Behind the suction mouth of a robot vacuum hangs a rubber scraper. This part holds its flange against the chassis, evenly enough that it neither leaks nor creeps loose.

Datum: floor under the body's centre, x forward, z up.

- Chassis underside: z = 14. The rubber flange below it is 1.0 thick and wants 10 to 20% squeeze. Its screw holes are 5.2 wide.
- Blade: rear face at x = 27.4, ends at y = ±41, hanging almost to the floor. It bends backward in use.
- Suction duct: x 29.5 to 45, y ±39, passing down to z = 7.
- Screws, 2.6 mm, from below: (21.5, 0), (21.5, ±25), (39, ±45.5). The last two also hold the duct, so they must not slacken.

Stay above z = 9, heads included; the heads are 2.2 high. It gets wet and dusty. 60,000 a year.

Screws that bear on rubber lose their tension as it creeps. So this plate has a collar round each of its five screw holes, 4.8 mm wide and 1.0 mm high, which passes through the flange and lands on the chassis. The screws clamp metal on plastic, and beside them a ridge 0.15 mm high squeezes the 1.0 mm rubber by 15%, however hard they are driven.

Between the screws a flat ABS plate with collars 0.85 mm high would miss the 10%. Rubber of 3 MPa, squeezed by 15%, would push on its 9.9 mm width with 4.5 N/mm, which over 25 mm would bow 1.6 mm of ABS by 0.6 mm, four times the 0.15 mm squeeze; halfway, most of the squeeze would be lost. So the plate is die-cast aluminium, and only its ridge, 1 mm wide and 0.5 mm in from its outer edge, squeezes the rubber. At some 1.5 N/mm it bows by less than 0.01 mm between the three screws at the back. Round each corner it reaches some 20 mm from either screw, and as a free arm of that length a flat plate would bow by 0.12 mm. So it also has a rim 1.5 mm wide and 2 mm high under its outer edge, which makes it nearly four times as stiff: the corners bow by less than 0.04 mm, and at least 11% squeeze is left.

The plate is a U round the back and sides of the mouth, 1.6 mm thick. Its inner edge is 0.5 mm behind the blade, which backs the blade's root when it bends. At the sides it clears the blade's ends by 0.4 mm.

The underside is at z = 11.4. The rim ends at 9.4 and the screw heads at 9.2.

It is cast in AlSi12, which has hardly any copper and so stands the wet better, then tumbled, so that no flash cuts the rubber, and passivated. With the rim on one side, collars and ridge on the other and 1° of draft, it needs just a two-part die without slides.

The model, in CadQuery:

```python
"""Scraper clamp."""

import math

import cadquery as cq

SIDES = (1, -1)  # left, right
CLEAR = {2.2: 2.5, 2.6: 2.9, 2.9: 3.2}
BASE_Z = 14
DUCT_Y = 39
DUCT_SCREWS = [(39, s * 45.5) for s in SIDES]
SCRAPER_SCREWS = [(21.5, y) for y in (-25, 0, 25)]
BLADE_X, SCRAPER_T, CLAMP_T, COLLAR_D = 27.4, 1, 1.6, 4.8
CLAMP_Z = BASE_Z - SCRAPER_T  # the collars are as high as the rubber is thick
RIDGE_IN, RIDGE_W, RIDGE_H = 0.5, 1, 0.15  # from the outer edge, width, height
RIM_W, RIM_H = 1.5, 2
DRAFT = 1


def clamp_outline(inset=0):
    """The plate's outer edge, or a line so far inside it, closed across the mouth."""
    shift = (2 ** 0.5 - 1) * inset  # along the edges, at corners that turn by 45 degrees
    half = [(17 + inset, 42 - shift), (26 + shift, 51 - inset), (47 - inset, 51 - inset)]
    points = [(x, -y) for x, y in half] + half[::-1]
    return (
        cq.Sketch()
        .polygon(points + points[:1])
        .vertices(">>X[1]")
        .fillet(4 - inset)
        .reset()
        .vertices("<X")
        .fillet(4 - inset)
        .reset()
        .vertices(">X")
        .fillet(3 - inset)
        .reset()
    )


def level(z):
    return cq.Workplane("XY", origin=(0, 0, z))


z, under = CLAMP_Z, CLAMP_Z - CLAMP_T
bottom = under - RIM_H
screws = SCRAPER_SCREWS + DUCT_SCREWS

mouth_x0, mouth_x1 = BLADE_X - 0.5, 60
mouth_l, mouth_w = mouth_x1 - mouth_x0, 2 * (DUCT_Y + 2.4)
mouth_centre = ((mouth_x0 + mouth_x1) / 2, 0)
spread = (z - bottom) * math.tan(math.radians(DRAFT))  # the mouth widens downwards
mouth = (
    level(bottom)
    .center(*mouth_centre)
    .rect(mouth_l + 2 * spread, mouth_w + 2 * spread)
    .extrude(z - bottom, taper=DRAFT)
)

# this alone squeezes the scraper, by 15%
ridge = (
    level(z)
    .placeSketch(clamp_outline(RIDGE_IN))
    .extrude(RIDGE_H)
    .cut(level(z).placeSketch(clamp_outline(RIDGE_IN + RIDGE_W)).extrude(RIDGE_H))
    .cut(level(z).center(*mouth_centre).rect(mouth_l, mouth_w).extrude(RIDGE_H))
)

# the screws clamp through these
collars = level(z).pushPoints(screws).circle(COLLAR_D / 2).extrude(BASE_Z - z, taper=DRAFT)
holes = level(under).pushPoints(screws).circle(CLEAR[2.6] / 2).extrude(BASE_Z - under, taper=DRAFT)

# die-cast aluminium; ABS would bow between the screws
clamp = (
    level(z)
    .placeSketch(clamp_outline())
    .extrude(bottom - z, taper=DRAFT)
    .cut(mouth)
    .cut(level(bottom).placeSketch(clamp_outline(RIM_W)).extrude(RIM_H, taper=DRAFT))  # leaves the rim under the outer edge
    .union(ridge)
    .union(collars)
    .cut(holes)
)

result = clamp
```
